Please design the landing leg of a 1.1 kg quadcopter; we need 100 a year. Datum: floor z = 0, craft axis x = 0, arm's middle plane y = 0.

The foot touches down at x = 136.5. The top meets a flat motor pad, 35 mm across, at z = 102, centred on x = 187.5. Inboard of x = 174 the arm deepens, down to z = 99.1 at x = 171.5. Two M2 motor screws at y = ±8 come up through your part, with 3.2 mm sleeves and 6 mm washers. Two more screw heads, 2.5 mm deep with washers, hang at x = 181.5 and 193.5. The pad has cable-tie slots, 3.5 x 1.6, at y = ±12.6, and two vents for cooling air and rain: radial slots, 5.6 x 2.6, centred 12.2 mm from the pad's centre, 40° to either side of straight outboard.

A stub 4.4 thick hangs from the arm: x 171.5 to 178 at the pad, inner edge x = 168 at z = 70, then a tenon, x 170.8 to 174, down to z = 62. A clip, 11.6 wide inside, closes the joint; its barbs, 9.6 apart, sit at x = 181.5, z 74.8 to 91.2.

Landing: 75 N up, 20 N drag any way. Wet grass.

The foot lies 51 mm inboard of the pad, so the leg is a curved tusk. At 100 a year a mould doesn't pay, and sintered PA12 allows a hollow curve with nominal 1.8 mm walls. It is built on its side, so the layers follow the curve.

The top 10 mm is solid and flares into an oval flange, 25 x 32 mm, that spreads the load over the pad. It is 4 mm thick under the screws, and side pockets let the washers in. Slots continue the pad's tie slots. A whole flange would cover about 4.2 mm of each vent's 5.6 mm, so both vents run on down through the flange and its flare, 2.6 mm wide and open at the rim.

A 5 mm channel slides up over the stub with 0.3 mm a side. The socket below it takes the tenon, so the leg can swing neither in nor out. The upper body is 11 mm thick; the grooves for the clip's barbs halve its wall to 0.9 mm.

Two 4 mm holes, at the head and near the ankle, let out powder; the lower one also drains rain. Strength under sideways drag needs a drop test.

CAD program (FreeCAD, mm):

```python
"""Leg. Hollow tusk with a solid head that flares into an oval flange, and a channel that hooks the arm's stub both ways. z = 0 is the floor."""

import math

import FreeCAD as App
import Part
from FreeCAD import Vector

MOTOR_R = 187.5  # centre of the craft to each rotor axis
DECK_Z = 77  # upper face of the power plate
PLATE_GAP = 32
ARM_Z = DECK_Z + PLATE_GAP  # upper face of the arms
LEAD_IN = 0.3
PAD_DEPTH = 7
SLEEVE_D = 3.2
WASHER_ROOM = 6.6
TIE_Y = 12.6
TIE_SLOT = (3.5, 1.6)
PAD_VENT_R, PAD_VENT_L, PAD_VENT_W, PAD_VENT_ANGLE = 12.2, 5.6, 2.6, 40
STUB_T = 4.4
STUB_TIP_Z = 70
STUB_TOP_X = (171.5, 178)
TENON_Z, TENON_X = 62, (170.8, 174)  # the stub's end, inside the leg
LEG_Z = ARM_Z - PAD_DEPTH
LEG_T, LEG_WALL = 11, 1.8
LEG_ROWS = [(LEG_Z, 174.5, 206, LEG_T), (80, 171, 202.5, LEG_T), (60, 166, 195, LEG_T), (42, 159.5, 184.5, 10.5), (26, 150.5, 170.5, 10), (12, 140.5, 153, 9.5)]
LEG_INNER_R, LEG_OUTER_R = 2.5, 4.2
LEG_ROOM_TOP, LEG_ROOM_END = (92, 173.5, 204, LEG_T - 1), (16, 146, 156, 6.4)
FLANGE_R, FLANGE_RIM, FLANGE_T = (12.5, 16), 1.5, 4  # half length and half width, and thickness at the rim and under the screws
FLARE_R, FLARE_H, FLUTE_H, HEAD_ROOM = (11, 5), 11, 13, 3  # where the flange runs out into the leg, and room for the screws
FOOT_X, FOOT_D, FOOT_H = 136.5, 11.5, 9
ANKLE_ROWS = [(13, 141.6, 153.4, 8), (4.5, 133, 141.2, 8)]
DRAIN_D, DRAIN_Z = 4, 18
SLIDE_FIT = 0.3  # a side, between sintered pieces
CLIP_X = 181.5
CLIP_Z = (76, 90)
CLIP_BAR = 2.4
CLIP_BARB = 0.7
MOTOR_HOLE_X, MOTOR_HOLE_Y = 6, 8  # the 12 and 16 pattern of M2 holes
SIDES = (1, -1)
MOTOR_HOLES_ALONG = [(s * MOTOR_HOLE_X, 0) for s in SIDES]
MOTOR_HOLES_ACROSS = [(0, s * MOTOR_HOLE_Y) for s in SIDES]
UP = Vector(0, 0, 1)


def leg_section(z, inner, outer, thick, wall=0.0):
    """A level section of the tusk: nearly flat toward the craft, round outside."""
    left, right, side = inner + wall, outer - wall, thick / 2 - wall
    inner_r = min(LEG_INNER_R - wall, 0.4 * thick)
    outer_r = min(LEG_OUTER_R - wall, 0.45 * thick)
    corners = [
        (right - outer_r, outer_r - side, outer_r, 270),
        (right - outer_r, side - outer_r, outer_r, 0),
        (left + inner_r, side - inner_r, inner_r, 90),
        (left + inner_r, inner_r - side, inner_r, 180),
    ]
    arcs = [Part.makeCircle(r, Vector(x, y, z), UP, start, start + 90) for x, y, r, start in corners]
    edges = []
    for k, arc in enumerate(arcs):
        edges += [Part.makeLine(arcs[k - 1].Vertexes[-1].Point, arc.Vertexes[0].Point), arc]
    return Part.Wire(edges)


def smooth_loft(sections):
    """A solid that runs smoothly through the sections."""
    return Part.makeLoft(sections, True, False, False, 8)


def side_prism(points, reach):
    """A side view, given as (x, z) points, drawn out to both sides of y = 0."""
    outline = Part.makePolygon([Vector(x, -reach, z) for x, z in [*points, points[0]]])
    return Part.Face(outline).extrude(Vector(0, 2 * reach, 0))


def slot(length, width, depth):
    """A round-ended slot along x, centred on the origin, that goes down from z = 0."""
    r = width / 2
    half = length / 2 - r
    a, b, c, d = Vector(-half, -r, 0), Vector(half, -r, 0), Vector(half, r, 0), Vector(-half, r, 0)
    outline = Part.Wire([
        Part.LineSegment(a, b).toShape(),
        Part.Arc(b, Vector(half + r, 0, 0), c).toShape(),
        Part.LineSegment(c, d).toShape(),
        Part.Arc(d, Vector(-half - r, 0, 0), a).toShape(),
    ])
    return Part.Face(outline).extrude(Vector(0, 0, -depth))


def leg_room():
    """The tusk's hollow, which leaves a wall round the stub's channel."""
    back = SLIDE_FIT + LEG_WALL
    rows = [LEG_ROOM_TOP, *LEG_ROWS[1:-1]]
    room = smooth_loft([*[leg_section(z, inner + 0.1 * k, outer - 0.15 * k, thick, LEG_WALL) for k, (z, inner, outer, thick) in enumerate(rows)], leg_section(*LEG_ROOM_END)])
    channel_wall = side_prism([(FOOT_X, TENON_Z - back), (TENON_X[1] + back, TENON_Z - back), (STUB_TOP_X[1] + back, LEG_Z), (FOOT_X, LEG_Z)], LEG_T)
    return room.cut(channel_wall)


def foot_solid():
    """The round foot, with its rims rounded."""
    r = 4.2
    edge_x = FOOT_X + FOOT_D / 2
    x = edge_x - r
    bend = r * math.sqrt(0.5)
    p = [Vector(FOOT_X, 0, 0), Vector(x, 0, 0), Vector(edge_x, 0, r), Vector(edge_x, 0, FOOT_H - r), Vector(x, 0, FOOT_H), Vector(FOOT_X, 0, FOOT_H)]
    outline = Part.Wire([
        Part.LineSegment(p[0], p[1]).toShape(),
        Part.Arc(p[1], Vector(x + bend, 0, r - bend), p[2]).toShape(),
        Part.LineSegment(p[2], p[3]).toShape(),
        Part.Arc(p[3], Vector(x + bend, 0, FOOT_H - r + bend), p[4]).toShape(),
        Part.LineSegment(p[4], p[5]).toShape(),
        Part.LineSegment(p[5], p[0]).toShape(),
    ])
    return Part.Face(outline).revolve(Vector(FOOT_X, 0, 0), UP, 360)


tusk = smooth_loft([leg_section(*row) for row in LEG_ROWS])
ankle = smooth_loft([leg_section(*row) for row in ANKLE_ROWS])
foot = foot_solid()

ovals = []
for depth, (along, across) in ((0, FLANGE_R), (FLANGE_RIM, FLANGE_R), (FLARE_H, FLARE_R)):
    centre = Vector(MOTOR_R, 0, LEG_Z - depth)
    if across > along:  # the major axis comes first
        oval = Part.Ellipse(centre + Vector(0, across, 0), centre - Vector(along, 0, 0), centre)
    else:
        oval = Part.Ellipse(centre + Vector(along, 0, 0), centre + Vector(0, across, 0), centre)
    ovals.append(Part.Wire([oval.toShape()]))
flange = Part.makeLoft(ovals, True, True)

leg = tusk.fuse(ankle).fuse(foot).fuse(flange).removeSplitter()
leg = leg.cut(leg_room())

mouth, floor = STUB_TIP_Z - SLIDE_FIT, TENON_Z - 2 * SLIDE_FIT
channel = side_prism([(FOOT_X, mouth), (TENON_X[0] - 0.8, mouth), (TENON_X[0] - SLIDE_FIT, mouth - 1), (TENON_X[0] - SLIDE_FIT, floor), (TENON_X[1] + SLIDE_FIT, floor),
                      (STUB_TOP_X[1] + SLIDE_FIT, LEG_Z), (FOOT_X, LEG_Z)], STUB_T / 2 + SLIDE_FIT)
leg = leg.cut(channel)

# room for the motor screws' heads, the inner one open to the channel
for x, y in MOTOR_HOLES_ALONG:
    leg = leg.cut(Part.makeCylinder(WASHER_ROOM / 2, HEAD_ROOM, Vector(MOTOR_R + x, y, LEG_Z - HEAD_ROOM)))
channel_w = STUB_T + 2 * SLIDE_FIT
leg = leg.cut(Part.makeBox(WASHER_ROOM, channel_w, HEAD_ROOM, Vector(MOTOR_R - MOTOR_HOLE_X - WASHER_ROOM, -channel_w / 2, LEG_Z - HEAD_ROOM)))

# lets out powder
leg = leg.cut(Part.makeCylinder(DRAIN_D / 2, FLARE_H, Vector(MOTOR_R + MOTOR_HOLE_X, 0, LEG_Z - FLARE_H)))

for _, y in MOTOR_HOLES_ACROSS:
    leg = leg.cut(Part.makeCylinder(SLEEVE_D / 2, FLANGE_T, Vector(MOTOR_R, y, LEG_Z - FLANGE_T)))
    leg = leg.cut(Part.makeCone(SLEEVE_D / 2, SLEEVE_D / 2 + LEAD_IN, LEAD_IN, Vector(MOTOR_R, y, LEG_Z - LEAD_IN)))

# seats of the washers, and their way in
for s in SIDES:
    seat = slot(2 * WASHER_ROOM, WASHER_ROOM, FLUTE_H).rotated(Vector(0, 0, 0), UP, 90)
    leg = leg.cut(seat.translated(Vector(MOTOR_R, s * (MOTOR_HOLE_Y + WASHER_ROOM / 2), LEG_Z - FLANGE_T)))

for s in SIDES:
    leg = leg.cut(Part.makeBox(*TIE_SLOT, FLANGE_T, Vector(MOTOR_R - TIE_SLOT[0] / 2, s * TIE_Y - TIE_SLOT[1] / 2, LEG_Z - FLANGE_T)))

# the pad's vents run on down, past the leg's sides
for s in SIDES:
    vent = slot(PAD_VENT_L, PAD_VENT_W, FLARE_H).translated(Vector(PAD_VENT_R, 0, 0))
    vent = vent.rotated(Vector(0, 0, 0), UP, s * PAD_VENT_ANGLE)
    leg = leg.cut(vent.translated(Vector(MOTOR_R, 0, LEG_Z)))

# grooves for the clip's barbs
groove = Vector(CLIP_BAR + 2 * SLIDE_FIT, 2 * (CLIP_BARB + 0.2), CLIP_Z[1] - CLIP_Z[0] + CLIP_BAR + 2 * SLIDE_FIT)
for s in SIDES:
    centre = Vector(CLIP_X + SLIDE_FIT, s * LEG_T / 2, sum(CLIP_Z) / 2)
    leg = leg.cut(Part.makeBox(groove.x, groove.y, groove.z, centre - groove * 0.5))

# lets out powder and rain
leg = leg.cut(Part.makeCylinder(DRAIN_D / 2, sum(LEG_ROOM_END[1:3]) / 2 - FOOT_X, Vector(FOOT_X, 0, DRAIN_Z), Vector(1, 0, 0)))

result = leg.removeSplitter()
Part.show(result)
```
